Each rear wheel lever of a small transport robot swings on a fixed 16 mm pin. The pin's inner end sits in the frame's 3 mm steel wall, which needs help there. Design that reinforcement.

- Datum: the pin's axis, with y to the rear and z up.
- The pin brings 500 N at rest in any upright direction, and side thrust from the wheels.
- The lever's bush has a 24 mm flange. It turns 6.7 mm off the wall's outer face, and should find a flat stop there with a few tenths of play.
- A cross plate of the frame, welded to the same wall, ends at y -59. A window in the wall begins at y +24.
- The hole must line up with another one, 119 mm out from the wall.
- Dry indoor use. Two per robot, 100 a year.

The wall alone could bear 500 N on a 16 mm pin, at about 10 MPa. The other hole, 119 mm out, holds the pin square. What the wall lacks is a thrust face close to the bush, and a longer seat, which wears less when the wheels jolt the pin. A 6.35 mm plate of S355 gives both: the pin's seat grows from 3 to 9.4 mm, and the bush's flange runs about 0.3 mm off the plate.

It is laser cut, 79 × 49 mm. The front edge butts against the cross plate and is welded to it, so the pin's load also goes there and not only into thin sheet. The rear edge stops at y +20, 4 mm short of the window, which leaves a strip for the weld. Three corners are rounded at 10 mm.

The 16 mm hole is reamed after welding, in one pass with the wall and the outer support, because weld heat would pull separately finished holes out of line. A hole cut at 16 mm would leave nothing to ream, so the laser cuts it at 15 mm, which leaves 0.5 mm a side to bring the holes into line. The designers of the wall and the outer support are asked to have theirs cut at 15 mm too. After welding, a 15.75 mm core drill goes through all three in line, and leaves the reamer 0.25 mm.

CAD program (CadQuery, mm):

```python
"""Doubler. It backs the frame's wall at the inner end of a lever's pin.

x runs to the rear from the drive wheels' axle, and y up from the floor, so the pin's axis is at PIVOT; z = 0 is the middle of the plate's thickness.
"""

import cadquery as cq

FRAME_T = 3.04
PLATE_T = 6.35
BULKHEAD_Y = 160
OUTRIGGER_Y = BULKHEAD_Y + FRAME_T
PIVOT = (222, 125)
CHEEK_Y = 242
CHEEK_Z = (101, 150)
PILOT_D = 15  # as laser cut; drilled and reamed to 16 after welding, in line with the wall and the outer support


doubler = (
    cq.Workplane("XY")
    .polyline([
        (OUTRIGGER_Y, CHEEK_Z[0]),
        (CHEEK_Y, CHEEK_Z[0]),
        (CHEEK_Y, CHEEK_Z[1]),
        (OUTRIGGER_Y + 20, CHEEK_Z[1]),
        (OUTRIGGER_Y, CHEEK_Z[1] - 12),
    ])
    .close()
    .extrude(PLATE_T / 2, both=True)
    .edges("|Z and (>X or >Y)")
    .fillet(10)
    .faces(">Z")
    .workplane(origin=PIVOT)
    .hole(PILOT_D)
)

result = doubler
```
